Closes the rear of a servo motor and carries its rear bearing. Datum: the body tube's rear face, rearward positive; angles anticlockwise from the right, seen from the rear, connectors at 90°.

- Tube: 83 mm bore, sealed by a 1.5 mm O-ring, 88.9 mm outside; keyseat 3.1 mm wide at 270°.
- Bearing: 35 mm outside, from -5 to 6 mm. It must slide but not creep. Behind it a spring needs 4 mm and pushes 110 N. Radial load 48 N.
- Shaft: runs out rearward through the bell, 14.5 mm across there.
- Four 4 mm rods on a 98.4 mm circle at 45°, 135°, 225° and 315°, 1,600 N each, heads 7 mm across and 4 mm high, each on a 1 mm sealing washer.
- Coil links: radii 25 to 35 mm, up to 2 mm behind the datum. Leads go rearward at radius 30.3 mm, 30° and 150°.
- Connector box: face at 18.8 mm over a 0.8 mm gasket, 84 mm register, hood 86 mm wide and 64 mm high; M4 screws at radius 49 mm, 90°, 210° and 330°.
- Encoder mount: 74.96 mm across, seat at 15 mm; M4 at radius 33 mm, same angles.
- Sensor board: M3 at radius 21.5 mm, 30°, 150° and 270°.
- Protective earth: lug on bare metal, free of paint, at 15 mm; M4 at radius 31.7 mm, 114°.
- 1,500 a year.

At 1,500 a year a gravity die pays, and it forms the lip and the inner pocket that would be slow to mill. A356 casts soundly and takes threads. The sides have 2° of draft, the pocket 2.5°.

The spigot, tube seat and bearing bore are turned in one chucking, so the bearing runs true to the tube. The bore is 35 mm, with a groove 1.3 mm deep for a 1.5 mm O-ring: 13% squeeze holds the outer ring against creep and still lets it slide. The floor at 10 mm leaves the spring its 4 mm.

A ring-shaped pocket round the bearing hub reaches 7 mm behind the tube's face, which clears the coil links and leaves an 8 mm web for the mount's threads.

At the rear, one raised ring does two jobs: 83.9 mm outside centres the box, 75 mm inside centres the encoder mount. A 5.5 mm lip backs the box's hood. Rod heads sink into pockets 6 mm deep, below the gasket's face. A 3 mm dowel hole at 270° clocks the tube.

CAD program (build123d, mm):

```python
"""End bell. z = 0 is the tube's rear face, as in the brief; names that end in _Z count from the motor's mounting face, 142 mm further forward."""

import math
from build123d import *

LEAD_IN = 0.5
SPIGOT_PLAY, BOX_PILOT_PLAY = 0.04, 0.1  # on the diameter: spigot in the tube; connector box on the raised ring
CLEAR = {3: 3.4, 4: 4.5}
PITCH = {2.5: 0.45, 3: 0.5, 4: 0.7, 5: 0.8}
DRILL_POINT, JIG_DRILL_POINT = 140, 118
DOWEL_D = 3
DOWEL_L = 6
DOWEL_DRILL = 2.8
DATUM_ANGLE = 270  # where the tube's dowel sits
SPIGOT_L = 8
RING_AT = 4
RING_GROOVE_W = 2
RING_GROOVE_DEPTH = 1.15
FLANGE_T = 10
BOLT_CIRCLE = 98.4
M4_THREAD, M4_DRILLED = 9.5, 11.5  # blind holes
TUBE_L = 132
TUBE_REAR_BORE = 83
ROD_ANGLES = (45, 135, 225, 315)
TUBE_PIN_R = 44.9
TUBE_PIN_PROUD = 2.5
BELL_Z = FLANGE_T + TUBE_L
BELL_D, BELL_T, BELL_BEVEL, BELL_BEVEL_IN, BELL_DRAFT = 114, 18, 3, 2, 2
LIP_W, LIP_TOP, LIP_T, LIP_CORNER_R, LIP_ROOT_R, LIP_FLARE = 92, 66, 5.5, 3, 6, ((46, 41), (50, 22))
REAR_BEARING = REAR_BORE, REAR_RING, REAR_OD, REAR_W = 15, 21.4, 35, 11  # 6202
REAR_BEARING_Z = 137
CREEP_RING_Z, CREEP_GROOVE_DEPTH = REAR_BEARING_Z + 4, 1.3  # an O-ring at 13% squeeze keeps the sliding outer ring from turning in the aluminium
WAVE_ROOM = 4
BELL_HUB_D, BELL_HUB_H, POCKET_D, POCKET_FLOOR, POCKET_DRAFT, POCKET_R = 48, 6, 75, 7, 2.5, 1.5
BELL_HOLE_D, RECESS_DEPTH, BOX_PILOT_D, BOX_PILOT_H = 17, 3, 84, 3.5
HEAD_POCKET_D = 8
HEAD_POCKET_DEPTH = 6
LEAD_HOLE_D, LEAD_R, POWER_ANGLE, SENSOR_ANGLE = 8, 30.3, 150, 30
EARTH_R = 31.7
EARTH_ANGLE = 114
COVER_R = 49
COVER_ANGLES = (90, 210, 330)
BOARD_SCREW_R = 21.5
BOARD_ANGLES = (30, 150, 270)
M3_THREAD = 6.5
M3_DRILLED = 8
MOUNT_D = 75
MOUNT_SCREW_R = 33
MOUNT_ANGLES = (90, 210, 330)
LOW = (Align.CENTER, Align.CENTER, Align.MIN)
HIGH = (Align.CENTER, Align.CENTER, Align.MAX)


def tan(degrees):
    return math.tan(math.radians(degrees))


def polar(r, angle):
    return r * math.cos(math.radians(angle)), r * math.sin(math.radians(angle))


def ring_of(r, angles, z=0):
    return [(*polar(r, a), z) for a in angles]


def outline(points, plane=Plane.XY):
    """A face from its corners; a third number rounds that corner."""
    with BuildSketch(plane, mode=Mode.PRIVATE) as sketch:
        Polygon(*[p[:2] for p in points], align=None)
        for x, y, radius in (p for p in points if len(p) == 3):
            fillet(sketch.vertices().sort_by_distance((x, y, 0))[0], radius)
    return sketch.sketch


def half_section(points):
    """The (radius, z) outline of a round piece, to be revolved about z."""
    return outline(points, Plane.XZ)


def tapped_hole(m, thread, drilled, pointed=True):
    """What drill and tap take out of a blind hole whose mouth is at the origin."""
    core = (m - PITCH[m]) / 2
    with BuildPart(mode=Mode.PRIVATE) as hole:
        revolve(half_section([(0, 0), (m / 2, 0), (m / 2, -thread), (core, -thread), (core, -drilled), (0, -drilled - pointed * core / tan(DRILL_POINT / 2))]), Axis.Z)
    return hole.part


def dowel_hole(depth):
    """What drill and reamer take out of a blind hole whose mouth is at the origin; the pin stops on the reamer's step."""
    r, core, drilled = DOWEL_D / 2, DOWEL_DRILL / 2, depth + LEAD_IN
    with BuildPart(mode=Mode.PRIVATE) as hole:
        revolve(half_section([(0, 0), (r, 0), (r, -depth), (core, -depth), (core, -drilled), (0, -drilled - core / tan(JIG_DRILL_POINT / 2))]), Axis.Z)
    return hole.part


def spigot(bore, root, way):
    """The outline of a spigot for a tube's bore, from root to tip, with its O-ring groove."""
    r, groove = (bore - SPIGOT_PLAY) / 2, bore / 2 - RING_GROOVE_DEPTH
    near, far = RING_AT - RING_GROOVE_W / 2, RING_AT + RING_GROOVE_W / 2
    return [(x, root + way * z) for x, z in ((r, 0), (r, near), (groove, near), (groove, far), (r, far), (r, SPIGOT_L - LEAD_IN), (r - LEAD_IN, SPIGOT_L))]


def lip_outline(inset=0):
    x, top = LIP_W / 2 - inset, LIP_TOP - inset
    (_, knee), (foot_x, foot_y) = LIP_FLARE
    right = [(foot_x - inset, foot_y), (x, knee, 40 + inset), (x, top, LIP_CORNER_R - inset)]
    return right + [(-p[0], *p[1:]) for p in reversed(right)]


def bell_pocket():
    """The cored ring round the bearing hub, from the hub's side to the spigot's."""
    slope = tan(POCKET_DRAFT)
    return [(BELL_HUB_D / 2, -BELL_HUB_H), (BELL_HUB_D / 2 + slope * (POCKET_FLOOR + BELL_HUB_H), POCKET_FLOOR, POCKET_R),
            (POCKET_D / 2 - slope * (POCKET_FLOOR + SPIGOT_L), POCKET_FLOOR, POCKET_R), (POCKET_D / 2, -SPIGOT_L)]


def bell_lip():
    """The plate that backs the junction box, blended into the bell's rim."""
    parting, front = BELL_T - BELL_BEVEL, BELL_T - LIP_T
    root = BELL_D / 2 - 1
    with BuildPart(mode=Mode.PRIVATE) as lip:
        extrude(outline(lip_outline(), Plane.XY.offset(parting)), front - LIP_ROOT_R - parting)
        draft(lip.faces().sort_by(Axis.Z)[1:-1], Plane.XY.offset(parting), -BELL_DRAFT)
        extrude(outline(lip_outline(), Plane.XY.offset(parting)), BELL_BEVEL, taper=math.degrees(math.atan2(BELL_BEVEL_IN, BELL_BEVEL)))
        revolve(half_section([(root, 0), (BELL_D, 0), (BELL_D, front), (root, front, LIP_ROOT_R)]), Axis.Z, mode=Mode.SUBTRACT)
        Cylinder(POCKET_D / 2 + 5, BELL_T, align=LOW, mode=Mode.SUBTRACT)
    return lip.part


def bell_rim():
    parting = BELL_T - BELL_BEVEL
    return [(BELL_D / 2 - parting * tan(BELL_DRAFT), 0), (BELL_D / 2, parting), (BELL_D / 2 - BELL_BEVEL_IN, BELL_T)]


def creep_groove():
    r, z, half = REAR_OD / 2, CREEP_RING_Z - BELL_Z, RING_GROOVE_W / 2
    return [(r, z + half), (r + CREEP_GROOVE_DEPTH, z + half), (r + CREEP_GROOVE_DEPTH, z - half), (r, z - half)]


def bell_pilot():
    """The ring that centres the junction box outside and the encoder mount inside, from the gasket's face to the recess."""
    c, outer, inner, top = LEAD_IN, (BOX_PILOT_D - BOX_PILOT_PLAY) / 2, MOUNT_D / 2, BELL_T + BOX_PILOT_H
    return [(outer, BELL_T), (outer, top - c), (outer - c, top), (inner + c, top), (inner, top - c), (inner, BELL_T - RECESS_DEPTH)]


c, floor, recess = LEAD_IN, REAR_BEARING_Z + REAR_W + WAVE_ROOM - BELL_Z, BELL_T - RECESS_DEPTH
with BuildPart() as bell:
    revolve(half_section([
        (BELL_HOLE_D / 2, recess), (BELL_HOLE_D / 2, floor), (REAR_OD / 2, floor), *creep_groove(), (REAR_OD / 2, c - BELL_HUB_H), (REAR_OD / 2 + c, -BELL_HUB_H),
        *bell_pocket(), *reversed(spigot(TUBE_REAR_BORE, 0, -1)), *bell_rim(), *bell_pilot()]), Axis.Z)
    add(bell_lip())
    with Locations(*ring_of(BOLT_CIRCLE / 2, ROD_ANGLES, BELL_T)):
        CounterBoreHole(CLEAR[4] / 2, HEAD_POCKET_D / 2, HEAD_POCKET_DEPTH)
    with Locations(*ring_of(COVER_R, COVER_ANGLES, BELL_T)):
        add(tapped_hole(4, M4_THREAD + 1, M4_DRILLED + 1), mode=Mode.SUBTRACT)
    with Locations(*ring_of(BOARD_SCREW_R, BOARD_ANGLES, recess)):
        add(tapped_hole(3, M3_THREAD, M3_DRILLED), mode=Mode.SUBTRACT)
    with Locations(*ring_of(MOUNT_SCREW_R, MOUNT_ANGLES, recess), (*polar(EARTH_R, EARTH_ANGLE), recess)):
        Cylinder(2, recess, align=HIGH, mode=Mode.SUBTRACT)
    with Locations(*ring_of(LEAD_R, (POWER_ANGLE, SENSOR_ANGLE), recess)):
        Cylinder(LEAD_HOLE_D / 2, recess, align=HIGH, mode=Mode.SUBTRACT)
    with Locations(polar(TUBE_PIN_R, DATUM_ANGLE)):
        add(dowel_hole(DOWEL_L - TUBE_PIN_PROUD), rotation=(180, 0, 0), mode=Mode.SUBTRACT)

result = bell.part
```
